Close the low gap at the back of a test machine, between table and glazing, so that nobody can reach in. The opening is 1,520 mm wide between two 40 mm posts and 180 mm high, from the table's top to a rail. The posts' inner faces have 8 mm T-slots, centred 20 mm from the machine's rear face. Table screws lie 20 mm in from that face and must stay reachable from above; support columns stand 70 mm in. A push of 50 N on the middle must not bring the cover against them. It is put in from behind and screwed from inside, needs an earth connection and a painted surface, and is made 20 times a year.

A 1,520 mm span in thin sheet needs folded edges. I laser cut 1.2 mm 5052, fold 28 mm flanges at the top and both ends, and powder coat it.

The foot has no flange. It would lie over the table's screws, and the table offers no slot to hold it. The end flanges reach the posts' slots, and two M5 screws in each, 80 mm apart, are set from inside. The sheet is 1,519.4 mm wide, so it slips in with 0.3 mm at each end, which the screws draw out.

The single long flange gives I of about 7,400 mm⁴. A 50 N push level with it bends the cover by 50 x 1520³/(48 x 69,000 x 7,400) = 7 mm. Lower down the unfolded sheet gives more; it has 66 mm to the columns, and this is to be tested. A 5 mm hole takes the earth stud, which is pressed in before painting; its thread is masked.

CAD program (CadQuery, mm):

```python
"""Rear apron. Its outer face lies on z = 0, 2 mm in from the machine's rear face; z looks into the machine and y upward, from the middle of the opening."""

import cadquery as cq

WIDTH = 1600
P = 40
SPAN = WIDTH - 2 * P
TABLE = 830
Z_SILL = 1030
APRON_H = Z_SILL - P / 2 - TABLE
SHEET = 1.2
FLANGE = 28
INSET = 2
PANEL_PLAY = 0.3
REAR_APRON_EARTH = (600, 30)

CLEARANCE_HOLE = {3: 3.4, 4: 4.5, 5: 5.5, 6: 6.6, 8: 9}
STUD_HOLE = 5


def block(w, h, depth, bottom, z=0):
    """A block centred in x, standing on the given y and z."""
    return cq.Workplane("XY", origin=(0, bottom, z)).box(w, h, depth, centered=(True, False, False))


def pan(w, h, depth, t):
    """A sheet on z = 0 with its flanges folded toward +z, and relieved corners."""
    relief = 2 * t + 1
    # the inside radius is one thickness
    sides = (
        block(w, h - relief, depth, -h / 2)
        .edges("|Y and <Z")
        .fillet(2 * t)
        .cut(block(w - 2 * t, h - relief, depth - t, -h / 2, t).edges("|Y and <Z").fillet(t))
    )
    top = (
        block(w - 2 * relief, h, depth, -h / 2)
        .faces("<Z")
        .edges(">Y")
        .fillet(2 * t)
        .cut(block(w - 2 * relief, h - t, depth - t, -h / 2, t).faces("<Z").edges(">Y").fillet(t))
    )
    return sides.union(top)


# Where a panel's upright flanges meet the slots of the posts.
side_screws = (
    cq.Workplane("YZ", origin=(0, 0, P / 2 - INSET))
    .rarray(APRON_H - 100, 1, 2, 1)
    .circle(CLEARANCE_HOLE[5] / 2)
    .extrude(SPAN / 2, both=True)
)

earth_hole = (
    cq.Workplane("XY")
    .center(*REAR_APRON_EARTH)
    .circle(STUD_HOLE / 2)
    .extrude(2 * SHEET, both=True)
)

result = pan(SPAN - 2 * PANEL_PLAY, APRON_H - 2, FLANGE, SHEET).cut(side_screws).cut(earth_hole)
```
